Behind the propeller of a foam glider drone, this part holds the motor in the nose and gives the cowl two side screws to hold on to. The datum is the centre of its front face on the shaft's axis: the motor sits behind it, 35 mm across and 34 mm long with an outer can that turns, fixed by four M3 screws on circles of 25 and 19 mm, with a 4 mm shaft forward and three leads that leave at the bottom near its front. The nose has room for 48 mm across at the face and 54 mm at 35 mm behind it; its foam starts about 9 mm behind the face and is moulded to the part's own taper, 0.05 mm larger all round for glue, with an opening on each side toward the cowl. Underneath, this seat is open for air and leads as far as 29 mm behind the face, and a channel 10 mm wide takes the leads on aft. The cowl's inside is about 32 mm to the right and 30 mm to the left at 31.5 mm behind; cooling air comes from ahead and below, the motor runs warm, pulls with 10 N and twists with 0.2 N m, and we need 20,000 a year.

A cup does three jobs: its 3 mm floor carries the motor, its skirt gives a long glue joint with the foam, and the skirt also keeps the leads off the turning can. I mould it in PA6-GF30, which stays stiff beside a warm motor. Torque puts only 0.2 / (4 × 0.011) = 4.5 N on each screw.

The skirt is 35 mm deep with a 1.2 mm wall. It widens by 3° from 44.6 to 48.3 mm, so it leaves the mould and wedges into the nose. Between 4 and 5.5 mm of air stays round the can.

Four 7 mm holes in the floor let air in from ahead, and two windows 13 mm wide let it in from below. Between them a 9 mm window passes the leads out to run outside the skirt. Two ears reach the cowl, each with a 1.8 mm pilot hole for a 2.2 mm screw.

The model, in CadQuery:

```python
"""Motor bulkhead. The motor's mount: a cup glued into the foam nose, with two ears for the cowl screws. Its skirt stands between the turning can and the leads.

The origin is the centre of the front face; Z points forward along the shaft, X to the right and Y down.
"""

import math
import cadquery as cq

POD = [(44, 71, 115, 23.5, 93, 5, 5), (62, 62, 123, 27.5, 93, 5, 5), (90, 51, 135, 32.5, 94, 4.5, 4.5), (135, 33, 167, 38.5, 100, 4, 4),
       (220, 9, 187, 41.5, 99, 4, 5), (300, 1, 190, 41.5, 93, 4, 7), (380, 2, 190, 41, 90, 4, 7), (470, 10, 181, 40, 88, 4, 4.5),
       (570, 26, 163, 36, 88, 3.8, 3.8), (680, 42, 145, 30, 88, 3.3, 3.3), (800, 51, 131, 24, 88, 3.3, 3.3), (930, 55, 120, 21, 87, 3.3, 3.3),
       (1040, 55, 115, 19, 86, 3.3, 3.3), (1120, 55, 122, 18, 87, 3.3, 3.3), (1190, 55, 127, 16.5, 88, 3.3, 3.3), (1245, 54, 127, 12.5, 89, 3.3, 3.3),
       (1305, 54, 127, 7, 90, 3.3, 3.3)]
POD_FULLNESS = 2.3
GLUE = 0.05
M3_CLEAR = 3.4
SHELL = 0.7
BOSS_PILOT = 1.8
DOWN_THRUST, SIDE_THRUST = 3, 1.5
THRUST = (cq.Location((52, 0, 93)) * cq.Location((0, 0, 0), (0, 0, 1), -SIDE_THRUST) * cq.Location((0, 0, 0), (0, 1, 0), -DOWN_THRUST)
          * cq.Location(cq.Plane((0, 0, 0), (0, 1, 0), (-1, 0, 0))))
MOTOR_HOLES = [(12.5, 0), (-12.5, 0), (0, 9.5), (0, -9.5)]  # 19 and 25 mm motor face
BULKHEAD, BULKHEAD_R, SKIRT, SKIRT_TAPER, EAR_Z, EAR = 3, 22.3, 35, 3, -31.5, 5.4
SKIRT_WALL, SHAFT_HOLE, AIR_HOLE, AIR_HOLE_R = 1.2, 9, 7, 15
SKIRT_WINDOWS = [(0, 9, 12), (-40, 13, 20), (40, 13, 20)]  # angle from below, width, depth: one for the motor's leads, two for air


def tan(degrees):
    return math.tan(math.radians(degrees))


def between(rows, k, t):
    """The row at fraction t from row k to the next, on curves that never overshoot."""
    steps = spacing(rows)
    rates = [[(v - u) / h for u, v in zip(a, b)] for a, b, h in zip(rows, rows[1:], steps)]
    slopes = [rates[0], *([2 * p * q / (p + q) if p * q > 0 else 0 for p, q in zip(a, b)] for a, b in zip(rates, rates[1:])), rates[-1]]
    return [(1 + 2 * t) * (1 - t) ** 2 * a + t * t * (3 - 2 * t) * b + steps[k] * t * (1 - t) * ((1 - t) * p - t * q)
            for a, b, p, q in zip(rows[k], rows[k + 1], slopes[k], slopes[k + 1])]


def spacing(rows):
    return [math.hypot(b[0] - a[0], b[1] - a[1]) for a, b in zip(rows, rows[1:])]


def even(rows, count):
    """Rows at even steps along the outline, for a fair loft."""
    steps, out = spacing(rows), []
    for i in range(count):
        s, k = i * sum(steps) / (count - 1), 0
        while k < len(steps) - 1 and s > steps[k]:
            s, k = s - steps[k], k + 1
        out.append(between(rows, k, s / steps[k]))
    return out


def point(place, *xyz):
    return cq.Vector((place * cq.Location(xyz)).toTuple()[0])


def power(v):
    return math.copysign(abs(round(v, 9)) ** (2 / POD_FULLNESS), v)


def pod(inset):
    """Pod and boom, drawn in by inset."""
    rows, wires = even(POD, 37), []
    turns = [i * math.pi / 8 for i in range(16)]
    for k, (x, belly, crown, half, mid, *_) in enumerate(rows):
        a, b = rows[max(k - 1, 0)], rows[min(k + 1, len(rows) - 1)]
        low, high, side = (inset * math.hypot(1, (b[i] - a[i]) / (b[0] - a[0])) for i in (1, 2, 3))
        points = [cq.Vector(x, (half - side) * power(math.cos(t)),
                            mid + power(math.sin(t)) * (crown - high - mid if t < math.pi else mid - belly - low))
                  for t in turns]
        edge = cq.Edge.makeSpline(points, periodic=True, parameters=list(range(len(points) + 1)))
        wires.append(cq.Wire.assembleEdges([edge]))
    return cq.Solid.makeLoft(wires)


def under_shell(shell, start, end):
    """The plane where a line from inside meets the underside of the cowl; its normal points out."""
    inside = cq.Edge.makeLine(start, end).intersect(shell)
    hit = max(inside.Vertices(), key=lambda v: (v.Center() - start).Length)
    spot = hit.Center()
    normal = min(shell.Faces(), key=lambda f: f.distance(hit)).normalAt(spot)
    normal = cq.Vector(normal.x, round(normal.y, 2), normal.z).normalized()
    return cq.Plane(spot, cq.Vector(1, 0, 0) - normal * normal.x, normal)


def cowl_screw_seat(shell, side):
    return under_shell(shell, point(THRUST, 0, 0, EAR_Z), point(THRUST, side * 100, 0, EAR_Z))


rim = BULKHEAD_R + SKIRT * tan(SKIRT_TAPER)

# cup
bulkhead = (
    cq.Workplane("XZ")
    .polyline([(SHAFT_HOLE / 2, 0), (BULKHEAD_R, 0), (rim, -SKIRT), (rim - SKIRT_WALL, -SKIRT),
               (BULKHEAD_R - SKIRT_WALL, -BULKHEAD), (SHAFT_HOLE / 2, -BULKHEAD)])
    .close()
    .revolve(360, (0, 0, 0), (0, 1, 0))
    .edges()
    .filter(lambda e: e.geomType() == "CIRCLE" and e.radius() > SHAFT_HOLE and e.Center().z > -BULKHEAD - 1)
    .fillet(1)
)

# ears, cut to the cowl's underside and drilled for its screws
shell = pod(SHELL)
for side in (1, -1):
    seat = cq.Plane(THRUST.inverse * cq.Location(cowl_screw_seat(shell, side)))
    ear = (
        cq.Workplane("XY", origin=(side * (rim - 0.8 + 35) / 2, 0, -SKIRT))
        .rect(35 - (rim - 0.8), EAR)
        .extrude(2 * (EAR_Z + SKIRT), taper=1)
    )
    outside = cq.Workplane(seat).workplane(offset=-GLUE).box(40, 40, 20 + GLUE, centered=(True, True, False))
    pilot = cq.Workplane(seat).workplane(offset=1).circle(BOSS_PILOT / 2).extrude(-12)
    bulkhead = bulkhead.union(ear.cut(outside)).cut(pilot)

# motor screws and air holes
bulkhead = (
    bulkhead
    .faces(">Z").workplane(origin=(0, 0, 0))
    .pushPoints(MOTOR_HOLES)
    .hole(M3_CLEAR, BULKHEAD)
    .faces(">Z").workplane(origin=(0, 0, 0))
    .polarArray(AIR_HOLE_R, 45, 360, 4)
    .hole(AIR_HOLE, BULKHEAD)
)

# skirt windows, widening forward by 1 degree a side
for angle, width, depth in SKIRT_WINDOWS:
    inner, outer = BULKHEAD_R - 2.2, 30
    grow = 2 * (depth + 1) * tan(1)
    window = (
        cq.Workplane("XY", origin=(0, (inner + outer) / 2, -depth))
        .rect(width, outer - inner)
        .workplane(offset=depth + 1)
        .rect(width + grow, outer - inner + grow)
        .loft(ruled=True)
    )
    bulkhead = bulkhead.cut(window.rotate((0, 0, 0), (0, 0, 1), angle))

result = bulkhead
```
